We need the piece that turns a piston's pull into the closing of two gripper jaws. Heights count from the floor it lands on at the end of the closing stroke; its own underside is the stop.

The jaws pivot at x ±8.5, height 18.7. Each has a lever 4.5 mm thick with a rounded nose of 2.7 mm radius, holding a 3 x 10 mm hardened pin. At the bottom of the stroke the pins are at height 16.9. Over a 3.7 mm stroke they stay 3.0 to 3.3 mm from the centre line.

From below comes a 5 mm stem with a T-head 1.5 mm thick on a neck 3.5 mm across flats and 2 mm long. It must be free to float sideways. The piece slides in a way 10.08 mm wide and 10.4 mm deep, and its foot enters a round well 14.5 mm wide.

The pull is up to 145 N, half to each pin, 20 times a minute over two shifts. 600 a year.

The pins roll and the T-head rubs, so wear matters more than strength. I take tempered 42CrMo4, milled and blackened.

The plan is 10 x 10 mm with 0.5 mm corners. That suits the way, and its diagonal of 13.7 mm enters the 14.5 mm well. From above, a gap 5 mm wide takes the levers and leaves two cheeks of 2.5 mm. Its floor lies 5 mm below the pins, so the noses clear it by 2.3 mm.

A cross slot 3.04 mm high runs in from each side at height 16.9, so the pins can shift sideways as the levers swing. A bridge of 2.4 mm stays between the slots, 0.3 mm from the pins at their closest.

The 3 mm of steel above each slot does the pulling. At 8 bar one cheek sees 36 x 2.1 / 3.75 = 20 MPa.

Below, a T-slot runs right through, with a 3.7 mm gap and a room of 6 x 1.55 mm. The stem hooks in from the side and floats.

The model, in CadQuery:

```python
"""Fork."""

import math
import cadquery as cq

BARE_ROD = 50
RUNNING_FIT = 0.04
BLOCK_H = 20
FRONT_L = 57.5
PLATE_T = 4
RED_T = 1.5
WELL_DEPTH = 4.2
PIVOT_H = 14.5
PIN_D = 3
ANGULAR_OVERTRAVEL = 5
DRIVER_T, DRIVER_CORNER_R = 10, 0.5
TEE_W = 6
TEE_H = 1.55
TEE_GAP = 3.7
TEE_LIP = 1.3
ANGULAR_OPEN = 34
LEVER = 5.5
FORK_W, FORK_CLEVIS, FORK_LIP, FORK_BRIDGE, FORK_THROAT = 10, 5, 3, 2.4, 5
PLATE_Z = BLOCK_H + BARE_ROD
BODY_Z = PLATE_Z + PLATE_T
RED_Z = BODY_Z + FRONT_L
HEAD_Z = RED_Z + RED_T
PIVOT_Z = HEAD_Z + PIVOT_H
WELL_Z = HEAD_Z - WELL_DEPTH  # the fork lands here at the end of the closing stroke
ANGULAR_SWING = ANGULAR_OPEN + ANGULAR_OVERTRAVEL
LEVER_ANGLE = ANGULAR_SWING / 2  # the lever lies level at half stroke
LEVER_RISE = LEVER * math.sin(math.radians(LEVER_ANGLE))
ANGULAR_STROKE = 2 * LEVER_RISE
FORK_Z = WELL_Z + ANGULAR_STROKE
FORK_SLOT_Z, FORK_SLOT_W = PIVOT_Z + LEVER_RISE - FORK_Z, PIN_D + RUNNING_FIT
FORK_H = FORK_SLOT_Z + FORK_SLOT_W / 2 + FORK_LIP
ON_BASE = (True, True, False)


def driver(width, height, clevis_w, clevis_floor):
    """The fork before its cross slots are cut: two cheeks for the jaws above, the stem's T-slot below."""
    clevis = cq.Workplane(origin=(0, 0, clevis_floor)).box(2 * width, clevis_w, height, centered=ON_BASE)
    tee_gap = cq.Workplane().box(2 * width, TEE_GAP, TEE_LIP, centered=ON_BASE)
    tee = cq.Workplane(origin=(0, 0, TEE_LIP)).box(2 * width, TEE_W, TEE_H, centered=ON_BASE)
    return (
        cq.Workplane()
        .rect(width, DRIVER_T)
        .extrude(height)
        .edges("|Z")
        .fillet(DRIVER_CORNER_R)
        .cut(clevis)
        .cut(tee_gap)
        .cut(tee)
    )


blank = driver(FORK_W, FORK_H, FORK_CLEVIS, FORK_SLOT_Z - FORK_THROAT)
slots = (
    cq.Workplane(origin=(0, 0, FORK_SLOT_Z))
    .pushPoints([(side * (FORK_BRIDGE + FORK_W) / 2, 0) for side in (-1, 1)])
    .box(FORK_W, 2 * DRIVER_T, FORK_SLOT_W)  # for the lever pins
)
fork = blank.cut(slots)

result = fork
```
